The encoder behind a small 200 V servo motor needs a closed, earthed housing, 2,000 a year, for dry rooms at 0 to 40 °C. Measured from the motor's rear face, which is 53 mm square with 3.5 mm corners and four M3 threads on a 46 mm square, a bearing plate 45 mm square with its corners turned to 55.6 mm across stands out 6 mm, the encoder board is 43 mm square with 6 mm cut off its corners, and its screw heads end at 21.6 mm. A 1.2 mm rubber gasket with 5.2 mm holes round the threads has to be squeezed to 1 mm, a slide-in grommet for a 2 mm wall, 12 mm wide and 17 mm tall, brings wires in through the underside 6 mm off centre, and a cable box, 38 mm wide and centred, closes against that underside as far as 28 mm back.

It is a thin box with bosses, a wire notch and sunk screw heads, all of which a die forms in one shot, so at this volume I cast it in A380. The walls are 2 mm at the rim, to suit the grommet, and the end is 2.5 mm. Draft is 1° outside and 1.75° inside.

Length is 33 mm. The cable box needs a wall to close on up to 28 mm from the motor, and the room inside then clears the board's screws by about 10 mm.

Four feet, 5.2 mm across and 1 mm high, pass through the gasket and seat on the motor. They limit its squeeze to 0.2 / 1.2 = 17%, however hard the screws are tightened, and left unpainted they earth the cover, provided that the motor's face is bare metal under them too. Anodising insulates, so it must be masked or milled off there. The corners are notched 9 mm deep from the back, so the M3 × 30 heads lie sunk and 5 mm of thread engages.

The model, in CadQuery:

```python
"""Rear cover. z = 0 is its rim, 1 mm behind the motor's rear face; Z points away from the motor, and the underside looks to -Y."""

from math import atan2, degrees, radians, tan
import cadquery as cq

CLEAR = {3: 3.4, 4: 4.5, 5: 5.5}
CORE, CORE_R = 53, 3.5  # the motor's square and its corners
GASKET_T = 1
COVER_L = 33
COVER_SCREW_PITCH = 46
SOCKET_X = 6
COVER_DRAFT = 1
COVER_EDGE_R, NOTCH_L, NOTCH_R = 1, 9, 3.2
COVER_WALL, COVER_END_T, CORE_DRAFT = 2, 2.5, 1.75
BOSS_R, CAST_R, FOOT_D = 4, 2.2, 5.2
WIRE_NOTCH_W, WIRE_NOTCH_L, WIRE_NOTCH_R, NOTCH_DRAFT = 12, 17, 2, 3


def square(pitch):
    return [(a * pitch / 2, b * pitch / 2) for a, b in ((1, 1), (-1, 1), (-1, -1), (1, -1))]


COVER_HOLES = square(COVER_SCREW_PITCH)


def corner_notches(pitch, radius):
    """Room for four screw heads, open toward the corners."""
    reach = 5 * radius
    notch = (
        cq.Workplane("XY", origin=(0, 0, COVER_L - NOTCH_L))
        .placeSketch(cq.Sketch().rect(reach, reach).vertices().fillet(radius))
        .extrude(NOTCH_L + 1, taper=-2 * COVER_DRAFT)
        .val()
    )
    return (
        cq.Workplane("XY")
        .pushPoints(square(pitch - 2 * radius + reach))
        .eachpoint(lambda loc: notch.moved(loc))
    )


def cover_room():
    """The rear cover's inside at its rim, round the four screw bosses."""
    width = CORE - 2 * COVER_WALL
    # Each circle starts on its outward side, so that the arc left in the room is unbroken
    bosses = [cq.Location((x, y, 0), (0, 0, 1), degrees(atan2(y, x))) for x, y in COVER_HOLES]
    return (
        cq.Sketch()
        .rect(width, width)
        .push(bosses)
        .circle(BOSS_R, mode="s")
        .reset()
        .vertices()
        .fillet(CAST_R)
    )


def rear_cover_skin():
    """The outside, which the die's cavity forms, and the feet, which are sunk in the face of the core's half."""
    skin = (
        cq.Workplane("XY")
        .placeSketch(cq.Sketch().rect(CORE, CORE).vertices().fillet(CORE_R))
        .extrude(COVER_L, taper=COVER_DRAFT)
        .faces(">Z")
        .edges()
        .fillet(COVER_EDGE_R)
        .cut(corner_notches(COVER_SCREW_PITCH, NOTCH_R))
    )
    # Four bare feet pass the gasket and seat on the motor: they set the squeeze and earth the cover
    foot = cq.Solid.makeCone(
        FOOT_D / 2,
        FOOT_D / 2 - GASKET_T * tan(radians(NOTCH_DRAFT)),
        GASKET_T,
        cq.Vector(0, 0, 0),
        cq.Vector(0, 0, -1),
    )
    feet = cq.Workplane("XY").pushPoints(COVER_HOLES).eachpoint(lambda loc: foot.moved(loc))
    return skin.union(feet)


def wire_notch():
    """The opening for the encoder's wires, standing on the cover's rim."""
    half = WIRE_NOTCH_W / 2
    top = half - WIRE_NOTCH_L * tan(radians(NOTCH_DRAFT))
    return (
        cq.Workplane("XZ", origin=(SOCKET_X, 0, 0))
        .workplane(offset=CORE / 2 - 2 * COVER_WALL)
        .polyline([(-half, 0), (half, 0), (top, WIRE_NOTCH_L), (-top, WIRE_NOTCH_L)])
        .close()
        .extrude(4 * COVER_WALL)
        .edges("|Y and >Z")
        .fillet(WIRE_NOTCH_R)
    )


def rear_cover_core():
    """All that the die's core hollows out: the room, and the notch for the encoder's wires."""
    depth = COVER_L - COVER_END_T
    return (
        cq.Workplane("XY")
        .placeSketch(cover_room())
        .extrude(depth, taper=CORE_DRAFT)
        .faces(">Z")
        .edges()
        .fillet(1)
        .union(wire_notch())
    )


skin, core = rear_cover_skin(), rear_cover_core()
holes = (
    cq.Workplane("XY", origin=(0, 0, -GASKET_T))
    .pushPoints(COVER_HOLES)
    .circle(CLEAR[3] / 2)
    .extrude(GASKET_T + COVER_L - NOTCH_L)
)

result = skin.cut(core).cut(holes)
```
